The deck of a motion platform overhangs its frame on two sides. On each side a joist carries the overhang, and its front end needs a tie back to the frame.
- Datum: the joist's inner side face, at the deck's underside. The joist is a 40 mm square aluminium tube.
- The tie leaves that face squarely. After 222.8 mm its centreline meets the side of a frame beam, 50 mm deep, which runs 30° off square to it.
- The tops of joist and beam lie in the deck's underside, and the tie should support the deck too.
- Load: about 10 kg of deck and rails, at up to 12.8 m/s², or 130 N.
- The right and left sides mirror each other.
- Indoor use, painted with the frame; 20 a year.

Strength hardly matters here. Taken as a cantilever, 130 N × 223 mm on a section modulus of 4,900 mm³ gives 6 MPa. What matters is that the tie lies level with its neighbours, so it is the joist's own 40 × 40 × 3 mm tube in 6061-T6. Its top then carries the deck, and its square end covers the joist's side from top to bottom.

The saw makes one square cut and one at 30°. The long side measures 234 mm and the short one 211 mm, and the slanted end lies flat on the frame beam for welding. A square tube can be turned over, so one part serves both sides without a mirrored drawing.

The part in FreeCAD (millimetres):

```python
"""Front rail. x runs along its centreline from the joist's side face; the deck's underside is at z = 20."""

import FreeCAD as App
import Part
from FreeCAD import Vector
from math import cos, radians, sin, tan

TUBE_WALL = 3
TUBE_R = 4
CHORD = 50
CHORD_AT = 330
RAIL = 40
JOIST_AT = 390
FRONT_RAIL_AT = -455
FRONT_RAIL_L = JOIST_AT - RAIL / 2 - (CHORD_AT + CHORD / 2 + FRONT_RAIL_AT * sin(radians(30))) / cos(radians(30))


def rounded_bar(width, height, radius, length):
    """A bar along x from x = 0, with its long edges rounded."""
    bar = Part.makeBox(length, width, height, Vector(0, -width / 2, -height / 2))
    long_edges = [e for e in bar.Edges if e.BoundBox.XLength > length / 2]
    return bar.makeFillet(radius, long_edges)


def sawn_tube(width, height, length, mitre):
    """A drawn tube along x, square at x = 0 and mitred at its other end; length is along the centreline."""
    stock = length + CHORD
    outside = rounded_bar(width, height, TUBE_R, stock)
    inside = rounded_bar(width - 2 * TUBE_WALL, height - 2 * TUBE_WALL, TUBE_R - TUBE_WALL, stock)
    tube = outside.cut(inside)

    slant = width * tan(radians(mitre))
    offcut = Part.Face(Part.makePolygon([
        Vector(length - slant, -width, -height),
        Vector(stock + CHORD, -width, -height),
        Vector(stock + CHORD, width, -height),
        Vector(length + slant, width, -height),
        Vector(length - slant, -width, -height),
    ])).extrude(Vector(0, 0, 2 * height))
    return tube.cut(offcut)


result = sawn_tube(RAIL, RAIL, FRONT_RAIL_L, 30)
Part.show(result)
```
